Each rotor of our vacuum booster is located along its shaft by one double-row bearing, 72 × 27 mm. I need the part that carries this bearing in the cast bearing plate and lets a fitter adjust the rotor's end gap without drawing the bearing.

Datum is the plate's boss face. The plate's bore is 80, and 23.5 deep. The bearing lies from 19.5 below the face to 7.5 above it. Shims, 0.5 thick as a rule and 0.2 to 0.8 in all, go on the face; they are half rings, with a gap of 10 between them left and right of the shaft. A retainer, 106 across, closes the outer side; its four M6 screws, on a 94 circle at 45°, reach into the boss and clamp with 16 kN. Oil arrives from a pocket in the boss, 47 above the shaft, and must reach the retainer.

The second shaft, with the same parts, is 116 away. Axial load is 0.5 kN: 300 N of spring, 135 of gear thrust and 80 of air pressure. Yearly need: 600.

A flanged sleeve does both jobs: it holds the bearing, and its flange rests on the shims, so their thickness moves the bearing and the rotor together.

The spigot is 79.98 mm in the bore of 80, which lets it slide for adjustment. It ends 22.5 below the boss face, so even on 0.2 shims it stays 0.7 off the bore's floor. A lip 3 thick supports the outer ring. The sleeve is 0.5 shorter than the bearing above that lip, so the retainer always presses on the ring and the 16 kN passes through ring, lip, flange and shims.

The flange is 106 across, which leaves 10 to its neighbour. It has four 6.6 holes for the screws, a 7 mm oil hole at the top, and two M6 threads left and right. Screws in these jack it off the shims.

It is turned from C45 tube. Spigot and seat are ground in one holding, so that the bearing runs true to the plate.

The part in CadQuery (millimetres):

```python
"""Bearing cartridge. It holds a fixed bearing, and with it the rotor, on the shims under its flange. Two M6 screws in the flange jack it off them.
z = 0 is the bearing's inner side, 19.5 below the plate's boss face; Z points out of the plate, and Y up."""

from math import radians, tan
import cadquery as cq

GEAR, DRIVE = -1, 1  # the pump's two ends; this part sits at the gear end
BREAK = 0.5
LEAD_IN = 2
BOSS_FACE = 53
CLEAR = {4: 4.5, 5: 5.5, 6: 6.6, 8: 9, 10: 11, 12: 13.5}
SLEEVE_L = 33.5
BEARING_D = 72
BEARING_W = {GEAR: 27, DRIVE: 17}
CARTRIDGE_D, CARTRIDGE_PLAY, CARTRIDGE_LIP, CARTRIDGE_BORE = 80, 0.02, 3, 65
BEARING_PROUD = 0.5
SHIM_T = 0.5
RETAINER_D = 106
RETAINER_CIRCLE = 94
OIL_HOLE = 7
RELIEF_W = 3
RELIEF_T = 0.3
RELIEF_R = 0.8
RELIEF_RAMP = 15  # degrees, after DIN 509 E

CARTRIDGE_L = BEARING_W[GEAR] - BEARING_PROUD
FLANGE_AT = BOSS_FACE - SLEEVE_L

fit, r = (CARTRIDGE_D - CARTRIDGE_PLAY) / 2, RETAINER_D / 2
flange = FLANGE_AT + SHIM_T
ramp = RELIEF_T / tan(radians(RELIEF_RAMP))
seat, lip = BEARING_D / 2, CARTRIDGE_BORE / 2

# (radius, z), revolved about Z
part = (
    cq.Workplane("XZ")
    .moveTo(lip, -CARTRIDGE_LIP)
    .lineTo(fit - BREAK, -CARTRIDGE_LIP)
    .lineTo(fit, LEAD_IN - CARTRIDGE_LIP)
    # the undercut in which the wheel runs out, up to the flange
    .lineTo(fit, flange - RELIEF_W)
    .lineTo(fit - RELIEF_T, flange - RELIEF_W + ramp)
    .lineTo(fit - RELIEF_T, flange - RELIEF_R)
    .tangentArcPoint((fit - RELIEF_T + RELIEF_R, flange), relative=False)
    # the flange
    .lineTo(r - BREAK, flange)
    .lineTo(r, flange + BREAK)
    .lineTo(r, CARTRIDGE_L - BREAK)
    .lineTo(r - BREAK, CARTRIDGE_L)
    # the bearing's seat and the lip
    .lineTo(seat + BREAK, CARTRIDGE_L)
    .lineTo(seat, CARTRIDGE_L - BREAK)
    .lineTo(seat, LEAD_IN)
    .lineTo(seat + RELIEF_T, LEAD_IN)
    .lineTo(seat + RELIEF_T, 0)
    .lineTo(lip, 0)
    .close()
    .revolve(360, (0, 0, 0), (0, 1, 0))
)

# retainer screws, oil hole and jacking screws
depth = CARTRIDGE_L - FLANGE_AT
part = (
    part.faces(">Z").workplane(origin=(0, 0, 0))
    .polarArray(RETAINER_CIRCLE / 2, 45, 360, 4)
    .hole(CLEAR[6], depth)
    .faces(">Z").workplane(origin=(0, 0, 0))
    .pushPoints([(0, RETAINER_CIRCLE / 2)])
    .hole(OIL_HOLE, depth)
    .faces(">Z").workplane(origin=(0, 0, 0))
    .polarArray(RETAINER_CIRCLE / 2, 0, 360, 2)
    .hole(6, depth)
)

result = part
```
